This panel closes the window in a pool cleaner's rear slope, roofs the pump and leads the rear jet away. From the pump's axis and the pool floor, the window runs from x 35 to 143 and up to 98 mm to each side; the dome's skin there is 3.6 mm thick, measured upright, and falls from z 164 to about 100. The pump's roof reaches z 153 as far back as x 68, where a nozzle plate 93 mm wide and standing from z 109 to 162 ends it and the jet begins. Four ST2.9 x 9.5 thread-forming screws come from below through 3 mm of the pump's base, with seats at x 47, y ±60, z 146 and x 78, y ±68, z 118. The space beneath is under slight suction, so the seam must not leak much, yet air must escape at the top as the cleaner floods. The panel is fitted from inside the dome. Sun and chlorinated water reach it. Yearly need: 60,000.

At x 68 the dome's slope is only about 141 mm high, while the pump stands at 153 and its nozzle plate at 162. The panel therefore rises in a hump to z 164.5 over the pump and blends back into the slope at its sides. Behind x 68 it becomes an open trough that widens from 93 mm toward the rear, so the jet can spread.

ABS suits a large visible shell with little load, but plain ABS turns brittle in the sun: the grade must be UV-stabilised and coloured with carbon black. Walls are 3 mm, and 3.5 mm under the trough. The edge clears the window by 0.3 mm, and a flange 2 mm thick, measured upright, reaches 2 mm under the dome's skin to cover the seam. The flange also fixes the direction of fitting, from below.

Nine slots across a sunk strip at x 40.5 let the air out, and a 10 mm notch through the flange leads to them from under the dome's crown. Four bosses with blind pilots keep the screws out of sight.

The part in FreeCAD (millimetres):

```python
"""Deck."""

import math
import FreeCAD as App
import Part
from FreeCAD import Vector

WALL, SHELL = 3, 3.5  # most walls; those of the trough
DRAFT, RIB_DRAFT = 1, 0.6
GAP = 0.3  # between mouldings that meet or run
BOSS = 6.6
PILOT = 2.3
SIDES = (1, -1)
SLOPE = [(15, 177, 0), (32, 166, 1), (47, 156, 2), (62, 145, 3), (78, 134, 4), (95, 123, 4), (112, 114, 4), (131, 105, 4), (152, 96.5, 3), (176, 88, 2)]  # rear slope: x, z, fall 100 to the side
SLOPE_WALL = 3.6  # measured upright
DECK = [(35, 0), (35, 30), (36, 56), (42, 72), (60, 81), (83, 90), (102, 98), (118, 97), (131, 87), (139, 68), (142, 36), (143, 0)]
HUMP = [(28, 164.5, 84, 1), (38, 164.5, 72, 1), (48, 164, 62, 1), (58, 163, 55, 1), (68, 162, 52, 1), (76, 160, 52, 0.75), (84, 158, 53, 0.3), (96, 156, 54, 0), (150, 156, 54, 0)]
CHANNEL_HALF, CHANNEL_Z = 46.3, 109
DECK_SCREWS = [(x, s * y, z) for x, y, z in ((47, 60, 146), (78, 68, 118)) for s in SIDES]  # feet of its bosses
VENT_X, VENT_SLOTS, VENT_PITCH, VENT_SINK = 40.5, 9, 4.4, 1
HOOD_X, HOOD_RISE = 61, 0.8  # the band round the rear outlet
LAP, LAP_T = 2, 2  # a flange under the edge of the window shuts the seam off from the suction
AIR_NOTCH = 10  # through that flange and the rim over it
MOUTH_X = 68


def outline(corners, grow, placement):
    """Straight sides with round corners (u, v, radius), counter-clockwise, moved out by grow."""
    points, edges, ends = [Vector(u, v, 0) for u, v, _ in corners], [], []
    for k, point in enumerate(points):
        a, b = (point - points[k - 1]).normalize(), (points[(k + 1) % len(points)] - point).normalize()
        turn = math.atan2(a.cross(b).z, a.dot(b))
        out = Vector(a.y + b.y, -(a.x + b.x), 0).normalize()
        point = point + out * (grow / math.cos(turn / 2))
        radius = max(corners[k][2] + math.copysign(1, turn) * grow, 0.2) if corners[k][2] else 0
        reach = radius * abs(math.tan(turn / 2))
        ends.append((point - a * reach, point - out * (math.copysign(radius, turn) * (1 / math.cos(turn / 2) - 1)), point + b * reach))
    for k, (start, middle, end) in enumerate(ends):
        if corners[k][2]:
            edges.append(Part.Arc(start, middle, end).toShape())
        edges.append(Part.LineSegment(end, ends[(k + 1) % len(ends)][0]).toShape())
    wire = Part.Wire(edges)
    wire.Placement = placement
    return wire


def box(x0, x1, y0, y1, radius=0):
    return [(x0, y0, radius), (x1, y0, radius), (x1, y1, radius), (x0, y1, radius)]


def drafted(corners, start, end, draft=DRAFT, grow=0):
    """An outline drawn from start to end along z, narrowing as it goes."""
    loss = lean(abs(end - start), draft)
    level = lambda z: App.Placement(Vector(0, 0, z), App.Rotation())
    return Part.makeLoft([outline(corners, grow, level(start)), outline(corners, grow - loss, level(end))], True, True)


def post(d, start, end, draft=RIB_DRAFT):
    """A round boss or hole along z, d across at its end and wider toward its start."""
    height = abs(end - start)
    return Part.makeCone(d / 2 + lean(height, draft), d / 2, height, Vector(0, 0, start), Vector(0, 0, end - start))


def profile(*points):
    """A half section (r, z) to be revolved about z."""
    corners = [Vector(r, 0, z) for r, z in points]
    return Part.Face(Part.makePolygon(corners + corners[:1]))


def pilot(mouth, bottom):
    """A cored pilot hole with a lead-in."""
    lead = math.copysign(0.5, bottom - mouth)
    section = profile((0, mouth), (PILOT / 2 + 0.4, mouth), (PILOT / 2 + 0.04, mouth + lead), (PILOT / 2 + 0.04 - lean(abs(bottom - mouth), RIB_DRAFT), bottom), (0, bottom))
    return section.revolve(Vector(0, 0, 0), Vector(0, 0, 1), 360)


def lean(height, draft=DRAFT):
    return height * math.tan(math.radians(draft))


def between(rows, key):
    """The row at key, on smooth curves through the rows that never overshoot them."""
    k = min(sum(row[0] <= key for row in rows[1:]), len(rows) - 2)
    rate = lambda i, n: (rows[i + 1][n] - rows[i][n]) / (rows[i + 1][0] - rows[i][0])

    def slope(i, n):
        p, q = rate(max(i - 1, 0), n), rate(min(i, len(rows) - 2), n)
        return 2 * p * q / (p + q) if p * q > 0 else 0

    step = rows[k + 1][0] - rows[k][0]
    t = (key - rows[k][0]) / step
    return [(1 - t) ** 2 * ((1 + 2 * t) * rows[k][n] + t * step * slope(k, n)) + t * t * ((3 - 2 * t) * rows[k + 1][n] + (t - 1) * step * slope(k + 1, n)) for n in range(1, len(rows[0]))]


def ring(points):
    curve = Part.BSplineCurve()
    curve.interpolate(Points=points, PeriodicFlag=True, Parameters=[float(k) for k in range(len(points) + 1)])
    return Part.Wire([curve.toShape()])


def shut(curve, z):
    """A curve across y, closed by three lines to the height z."""
    a, b = curve.StartPoint, curve.EndPoint
    return Part.Wire([curve.toShape(), *Part.makePolygon([b, Vector(b.x, b.y, z), Vector(a.x, a.y, z), a]).Edges])


def slope_z(x, y):
    z, fall = between(SLOPE, x)
    return z - fall * (y / 100) ** 2


def over_slope(down=0):
    sections = []
    for x in range(15, 177, 7):
        curve = Part.BSplineCurve()
        curve.interpolate(Points=[Vector(x, y, slope_z(x, y) - down) for y in (-145, 0, 145)])
        sections.append(shut(curve, 200))
    return Part.makeLoft(sections, True, False, False, 8)


def deck_z(x, y, wall=0):
    """The deck's face, the rear slope with the hump blended into it, or the face one wall under it."""
    x += 0.4 * wall
    top, half, share = between(HUMP, x)
    base = slope_z(x, y) - GAP
    return base + (top - 3 * (y / half) ** 2 - base) * share / (1 + abs(y / (half - 0.7 * wall)) ** 14) - wall


def under_deck(wall):
    sections = []
    for x in range(30, 147, 4):
        half = between(HUMP, x)[1]
        across = [half * k for k in (0.25, 0.5, 0.66, 0.76, 0.84, 0.9, 0.95, 1, 1.05, 1.1, 1.16, 1.24)]
        across += [across[-1] + (112 - across[-1]) * k for k in (0.15, 0.36, 0.65, 1)]
        points = [Vector(x, y, deck_z(x, y, wall)) for y in (*(-y for y in across[::-1]), 0, *across)]
        curve = Part.BSplineCurve()
        curve.interpolate(Points=points, Parameters=[float(k) for k in range(len(points))])
        sections.append(shut(curve, 80 - wall))
    return Part.makeLoft(sections, True, False, False, 8)


def deck_prism(less=0):
    """The window for the deck, which narrows upward."""
    points = [*DECK, *((x, -y) for x, y in DECK[-2:0:-1])]
    return Part.makeLoft([ring([Vector(89 + (x - 89) * (1 - (less + d) / 54), y * (1 - (less + d) / 98), z) for x, y in points]) for z, d in ((86, -0.6), (176, 0.6))], True, True)


def channel(wall=0):
    """The way of the rear jet over the deck."""
    tilt = lean(1, 0.7)
    turned = App.Rotation(Vector(0, 1, 0), Vector(-tilt, 0, 1), Vector(1, 0, tilt), "ZXY")
    section = lambda x, half, z, radius: outline([(-half, 0, radius), (half, 0, radius), (half + lean(70, 1.5), 70, 0), (-half - lean(70, 1.5), 70, 0)], wall, App.Placement(Vector(x, 0, z), turned))
    return Part.makeLoft([section(MOUTH_X, CHANNEL_HALF, CHANNEL_Z, 3), section(150, 66, CHANNEL_Z - 5, 22)], True, True)


def air_notch():
    """The way of the air from under the dome's crown to the vent slots."""
    top = deck_z(VENT_X, 0, WALL) + GAP
    return drafted(box(DECK[0][0] - 2 * LAP, VENT_X - 1, -AIR_NOTCH / 2, AIR_NOTCH / 2), top - 2 * WALL, top, 5)


vent_z, vent_half = deck_z(VENT_X, 0), VENT_SLOTS * VENT_PITCH / 2 + 2

room = under_deck(WALL).common(deck_prism(GAP + 2.2))
room = room.fuse(Part.makeBox(130, 220, 91, Vector(25, -110, 84)).cut(over_slope(SLOPE_WALL + LAP_T)))
room = room.cut(channel(SHELL))
room = room.cut([post(BOSS, 170, z).translated(Vector(x, y, 0)) for x, y, z in DECK_SCREWS])

deck = under_deck(0)
deck = deck.fuse(under_deck(-HOOD_RISE).common(drafted(box(HOOD_X, MOUTH_X, -66, 66), 135, 170, 3, 1)))
deck = deck.common(deck_prism(GAP))
deck = deck.fuse(deck_prism(-LAP).cut(over_slope(SLOPE_WALL + 0.05)))
deck = deck.cut(room)
deck = deck.cut(channel())
deck = deck.cut(air_notch())
deck = deck.cut(drafted(box(VENT_X - 3, VENT_X + 3, -vent_half, vent_half, 2), vent_z + 1, vent_z - VENT_SINK, 10))
slot = drafted(box(VENT_X - 2, VENT_X + 2, -1, 1, 0.6), vent_z + 1, vent_z - 5)  # air leaves here as the cleaner floods
deck = deck.cut([slot.translated(Vector(0, (k - (VENT_SLOTS - 1) / 2) * VENT_PITCH, 0)) for k in range(VENT_SLOTS)])
deck = deck.cut([pilot(z, deck_z(x, y) - 4.4).translated(Vector(x, y, 0)) for x, y, z in DECK_SCREWS])

result = deck
Part.show(result)
```
